This is the main beam of one side of a tracked undercarriage, 240 a year, working in mud and stones under a 23 kN thrust along its length. With x along the track from its midpoint and z up from the ground, it holds five roller shafts, 125.3 mm long and fitted from below, by M12 bolts from both sides at x = −367, −230, −41, 148 and 337, z = 95; a top roller, 92 mm in diameter and 110 mm long, between two upright plates 68 mm wide with feet at z = 246, x = 27; and a front wheel of 232 × 58 mm, axle at x = −563, z = 184, which slides in from the front. A plate closes it at x = 403, crossbars meet its inboard side at z = 196 and x = −275 and 235, or −235 and 275 when the beam serves the other side, a socket must reach a valve at x = −105, z = 184 from outboard, and the track passes below z = 57 and above z = 285.

Rollers enter from below and the wheel from the front, so the beam is a channel, open at both places. I cut it from 6.35 mm S355 by laser and fold it four times into two walls, two 25° slopes and a narrow top, which avoids long corner seams and sheds mud. At 140 mm outside it is 127.3 inside, 1 mm more than the shafts at each end.

The thrust is mild: 23 kN over the two walls, less a 72 mm port, is about 13 MPa. The port gives the socket room.

The wheel reaches z = 300 and the beam's top lies at 276, so the top and the upper part of the slopes are cut back from about x = −385 to the nose. The top roller gets an opening of 108 × 122 mm, 8 mm clear of its flanges at front and back, with 68.4 mm notches that seat the upright plates. This opening crosses the bends, so it is milled after folding. The lower edge also rises by 22 mm at the nose.

The model, in build123d:

```python
"""Frame shell."""

from math import cos, dist, radians, sin, tan
from build123d import *

GAUGE = 490
ROLLER_XS = (-367, -230, -41, 148, 337)
CARRIER_X = 27
THIN = 6.35
M12_CLEAR = 13.5
EYE_R = 20  # also the height of the rail above the pins
FOOT_DROP = 22
SHOE_PLATE = 5
GROUSER_HEIGHT = 10
PIN_Z = GROUSER_HEIGHT + SHOE_PLATE + FOOT_DROP
FRAME_HALF, FRAME_BOTTOM, FRAME_SHOULDER, FRAME_TOP = 70, 78, 258, 276
FRAME_NOSE, FRAME_TAIL = -570, 403
NOSE_RISE = (72, 22)
SLOPE, BEND_R = 25, 11
TOP_HALF = FRAME_HALF - (FRAME_TOP - FRAME_SHOULDER) / tan(radians(SLOPE))
TOP_SETBACK = (BEND_R + THIN) * tan(radians(SLOPE / 2))
SHOULDER_SETBACK = (BEND_R + THIN) * tan(radians(45 - SLOPE / 2))
TOP_FLAT = TOP_HALF - TOP_SETBACK
SLOPE_FLAT = (FRAME_TOP - FRAME_SHOULDER) / sin(radians(SLOPE)) - TOP_SETBACK - SHOULDER_SETBACK
IDLER_SLOT_X, IDLER_SLOT_R, IDLER_SLOT_BULGE = -385, 12, 13
CARRIER_HOLE, CARRIER_HOLE_R = (108, 122), 27
LUG_WIDTH = 68
LUG_FOOT = 246
LUG_PLAY = 0.2
PORT_X, PORT_Z, PORT_D = -105, 174, 72
TREAD_D = 76
ROLLER_Z = PIN_Z + EYE_R + TREAD_D / 2


def corners_at(sketch, *points):
    return [v for v in sketch.vertices() if any(dist((v.X, v.Y), p) < 1e-4 for p in points)]


def frame_section(inset, bottom):
    """The outline of the folded frame across the track, inset from its outer face."""
    half, top = FRAME_HALF - inset, FRAME_TOP - inset
    shoulder = (half, FRAME_SHOULDER - inset * tan(radians(45 - SLOPE / 2)))
    crown = (TOP_HALF - inset * tan(radians(SLOPE / 2)), top)
    with BuildSketch() as section:
        Polygon((-half, bottom), (half, bottom), shoulder, crown, (-crown[0], top), (-half, shoulder[1]), align=None)
        fillet([v for v in section.vertices() if v.Y > bottom + 1], BEND_R + THIN - inset)
    return section.sketch


def slope_cuts():
    """What the idler takes from a slope: x along the frame, y down the slope."""
    with BuildSketch() as cuts:
        with Locations((IDLER_SLOT_X, IDLER_SLOT_R)):
            Rectangle(IDLER_SLOT_X - FRAME_NOSE + 1, IDLER_SLOT_R + 1, align=Align.MAX)
        fillet(corners_at(cuts, (IDLER_SLOT_X, IDLER_SLOT_R)), IDLER_SLOT_R)
        Rectangle(-4 * FRAME_NOSE, 2 * SLOPE_FLAT, align=(Align.CENTER, Align.MAX), mode=Mode.SUBTRACT)
    return cuts.sketch


def top_cuts():
    """What the idler takes from the top and its two bends."""
    over_bends = TOP_HALF + 2 * TOP_SETBACK
    with BuildSketch() as cuts:
        with BuildLine():
            ThreePointArc((IDLER_SLOT_X, -TOP_FLAT), (IDLER_SLOT_X + IDLER_SLOT_BULGE, 0), (IDLER_SLOT_X, TOP_FLAT))
            Polyline((IDLER_SLOT_X, TOP_FLAT), (IDLER_SLOT_X, over_bends), (FRAME_NOSE - 1, over_bends),
                     (FRAME_NOSE - 1, -over_bends), (IDLER_SLOT_X, -over_bends), (IDLER_SLOT_X, -TOP_FLAT))
        make_face()
    return cuts.sketch


slope_start = Vector(0, TOP_HALF + TOP_SETBACK * cos(radians(SLOPE)), FRAME_TOP - TOP_SETBACK * sin(radians(SLOPE)))
slope = Plane(slope_start, x_dir=(1, 0, 0), z_dir=(0, sin(radians(SLOPE)), cos(radians(SLOPE))))
outer, inner, on_slope, on_top = frame_section(0, FRAME_BOTTOM), frame_section(THIN, FRAME_BOTTOM - 1), slope_cuts(), top_cuts()
with BuildPart() as cuts:
    with BuildSketch(slope.offset(1)):
        add(on_slope)
    extrude(amount=-THIN - 2)
    mirror(about=Plane.XZ)
with BuildPart() as crown:
    with BuildSketch(Plane.XY.offset(FRAME_TOP + 1)):
        add(on_top)
    extrude(amount=-2 * THIN)
    end_of_bend = Plane(slope_start, z_dir=slope.y_dir)
    split(bisect_by=end_of_bend, keep=Keep.BOTTOM)
    split(bisect_by=Plane((0, -slope_start.Y, slope_start.Z), z_dir=(0, -slope.y_dir.Y, slope.y_dir.Z)), keep=Keep.BOTTOM)
with BuildPart() as shell:
    with BuildSketch(Plane.YZ.offset(FRAME_NOSE)):
        add(outer)
        add(inner, mode=Mode.SUBTRACT)
    extrude(amount=FRAME_TAIL - FRAME_NOSE)
    add(cuts.part, mode=Mode.SUBTRACT)
    add(crown.part, mode=Mode.SUBTRACT)
    with BuildSketch(Plane.XY.offset(LUG_FOOT)):  # opening of the carrier roller, and seats of its lugs
        with Locations((CARRIER_X, 0)):
            RectangleRounded(*CARRIER_HOLE, CARRIER_HOLE_R)
            Rectangle(LUG_WIDTH + 2 * LUG_PLAY, GAUGE)
    extrude(amount=FRAME_TOP - LUG_FOOT, mode=Mode.SUBTRACT)
    with BuildSketch(Plane.XZ):
        with Locations(*((x, ROLLER_Z) for x in ROLLER_XS)):
            Circle(M12_CLEAR / 2)
        Polygon((FRAME_NOSE, FRAME_BOTTOM), (FRAME_NOSE + NOSE_RISE[0], FRAME_BOTTOM), (FRAME_NOSE, FRAME_BOTTOM + NOSE_RISE[1]), align=None)
    extrude(amount=GAUGE / 2, both=True, mode=Mode.SUBTRACT)
    with BuildSketch(Plane.XZ):
        with Locations((PORT_X, PORT_Z)):
            Circle(PORT_D / 2)
    extrude(amount=GAUGE / 2, mode=Mode.SUBTRACT)

result = shell.part
```
